A small toothed belt in a robot's wrist is tightened by a bought eccentric roller. This part carries the roller at the belt's level, above an aluminium plate.

- The roller's hub must stand 19.5 mm above the plate.
- Hub: 14 mm across and 9 high. Its M4 screw hole lies 2 mm off its centre. The fitter turns the hub about that screw to set the belt, then tightens it.
- The screw goes through hub and this part into an M4 thread in the plate.
- The roller, 20 mm across, turns round the hub, 0.5 mm above the hub's lower face. Nothing may rub on it at any setting.
- Belt: presses on the roller with about 40 N, 24 mm above the plate.
- One per robot, 40 a year.

One screw has to clamp the hub to the plate, so the post is a plain sleeve round it: 19.5 mm long, with a 4.5 mm bore for the M4 screw. It is turned and drilled from 6061 bar, with 0.5 mm chamfers outside.

The hub sets the diameter. Its screw hole is 2 mm off centre in a radius of 7, so its nearest edge is 5 mm from the screw. A post of 10 mm, centred on the screw, just stays under the hub whichever way it is turned. The M4 screw has 0.25 mm of play to each side in the post and as much in the hub, so the post's edge can come 0.5 mm past the hub's, under the roller. It still doesn't rub: inside its chamfer the top face is 9 mm across and reaches no farther than the hub's edge, and the roller runs 0.5 mm above it.

The belt tips the post with 40 x 24 = 960 N mm. Inside its chamfer the foot is 9 mm across, so a clamping force of only 2 kN holds 2,000 x 4.5 = 9,000 N mm, so the post needs no thread or spigot of its own. Both ends are faced square, since they set the roller parallel to the pulleys.

The model, in build123d:

```python
"""Small idler post."""

from collections import namedtuple
from build123d import *

CLEAR = {2.5: 2.9, 3: 3.4, 4: 4.5, 5: 5.5, 6: 6.6, 8: 9, 10: 11, 16: 17.5}  # ISO 273, medium
LEAD_IN = 0.5
Idler = namedtuple("Idler", "d hub_d throw screw screw_l post_d post_l aside")
SMALL_IDLER = Idler(20, 14, 2, 4, 35, 10, 19.5, 4.5)


def half_section(*corners):
    """Half the section of a round piece about z, through corners (diameter, z), or (diameter, z, chamfer)."""
    points, out = [Vector(c[0] / 2, 0, c[1]) for c in corners], []
    for k, (p, corner) in enumerate(zip(points, corners)):
        neighbours = (points[k - 1], points[(k + 1) % len(points)])
        out += [p + (q - p).normalized() * corner[2] for q in neighbours] if len(corner) > 2 else [p]
    return Face(Wire.make_polygon(out))


idler = SMALL_IDLER

bore = CLEAR[idler.screw]
with BuildPart() as post:
    revolve(half_section((bore, 0), (idler.post_d, 0, LEAD_IN), (idler.post_d, idler.post_l, LEAD_IN), (bore, idler.post_l)), Axis.Z)

result = post.part
```
